A laser cutter's side wall needs one panel that a fitter can open by 90° to reach the drives. The fixed panels beside it leave an opening 753 mm wide. The frame behind is 2016 mm high, its posts begin 27 mm behind the wall's outer face, and the roof panels begin 81.5 mm behind that face. Two concealed hinges, to be welded on, have their axis 10 mm behind the outer face and 14 mm from one edge of the opening; a magnetic guard lock holds the other side. Shut, the door must close over the top and bottom of the frame and let no light out. One goes into each machine, 300 a year.

The swing sets this panel's size. It is a tray of 2 mm DC01, 745 x 2022 mm, with 80 mm flanges at top and bottom that lap over the frame, and 22 mm flanges at the sides.

The width leaves 4 mm at each side. The critical point is the inner corner of the long flange on the lock side: it lies 70 mm behind the hinge axis and 735 mm across, so it swings on √(70² + 735²) = 738.3 mm. That is 3.3 mm past the door's edge and just clears the next panel.

Inside the flanges the height is 2018 mm, so they pass the frame with 1 mm above and below. The side flanges end 5 mm before the posts.

Flanges on all four sides stiffen a tall sheet of about 27 kg. The blank is laser cut and folded, and the small corner reliefs are welded shut against light.

The model, in build123d:

```python
"""Service door. Opens on hidden hinges toward the head, the oil pump and the drives; its flanges clear the frame by 1."""

from build123d import *

SKIRT = 155
ROOF = 2175
SKIN = 2
EAVE = 80
WALL_LIP = 22
SERVICE_SEAM = 5
SIDE_SEAMS = (415, 1165, 1915)
WALL_H = ROOF - SKIRT
PX, NX, PY, NY, UP, DOWN = (Vector(v) for v in ((1, 0, 0), (-1, 0, 0), (0, 1, 0), (0, -1, 0), (0, 0, 1), (0, 0, -1)))
SIDES = (-1, 1)


def mid(pair):
    return (pair[0] + pair[1]) / 2


def span(pair):
    return pair[1] - pair[0]


def oblong(x, y, radius=0):
    """A rectangle between two pairs of coordinates."""
    with BuildSketch() as face:
        with Locations((mid(x), mid(y))):
            Rectangle(abs(span(x)), abs(span(y)))
        if radius:
            fillet(face.vertices(), radius)
    return face.sketch


def outline(points, radii=()):
    """A face through these corners, each rounded by its radius."""
    turn = sum(a[0] * b[1] - a[1] * b[0] for a, b in zip(points, [*points[1:], points[0]]))
    with BuildSketch() as face:
        Polygon(*(points if turn > 0 else points[::-1]), align=None)
        for point, radius in zip(points, radii):
            if radius:
                fillet(face.vertices().sort_by_distance((*point, 0))[0], radius)
    return face.sketch


def folded(points, t, inside=None):
    """The section of a sheet that lies on the left of this line, bent to one thickness or to the given inside radii."""
    corners = [Vector(p) for p in points]
    ways = [(b - a).normalized() for a, b in zip(corners, corners[1:])]
    turns = list(zip([ways[0], *ways], [*ways, ways[-1]]))
    far = [c + UP.cross(a + b) * (t / (1 + a.dot(b))) for c, (a, b) in zip(corners, turns)]
    bends = [(r, a.cross(b).Z > 0) for r, (a, b) in zip(inside or [t] * len(points), turns[1:-1])]
    near_radii, far_radii = ([0, *(r + t * (left == side) for r, left in bends), 0] for side in (True, False))
    return outline([*points, *((p.X, p.Y) for p in far[::-1])], near_radii + far_radii[::-1])


def prism(section, start, end, plane=Plane.XY, mode=Mode.ADD):
    extrude(plane.offset(start) * section, amount=end - start, dir=plane.z_dir, mode=mode)


def box(x, y, z, radius=0, mode=Mode.ADD):
    prism(oblong(x, y, radius), *z, mode=mode)


def tray(width, height, sides, ends, t=SKIN):
    """A panel with flanges at its sides (-x, +x) and ends (-y, +y); the ends' flanges close the corners."""
    # the small reliefs that are left in the corners are welded shut and ground
    a, b, relief = width / 2, height / 2, 2 * t + 1
    for half, reach, own, other, plane, way in ((a, b, sides, ends, Plane.XZ, -1), (b, a, ends, sides, Plane.YZ, 1)):
        line = [(-half, own[0])] * bool(own[0]) + [(-half, 0), (half, 0)] + [(half, own[1])] * bool(own[1])
        if any(own):
            prism(folded(line, t), *sorted((way * (-reach + relief * bool(other[0])), way * (reach - relief * bool(other[1])))), plane)
    for e, depth in zip(SIDES, ends):
        if depth and any(sides):
            box((-a, a), sorted((e * b, e * (b - t))), (relief + t, depth))


with BuildPart() as p:
    tray(span(SIDE_SEAMS[1:]) - SERVICE_SEAM, WALL_H + 2, (WALL_LIP, WALL_LIP), (EAVE, EAVE))

result = p.part
```
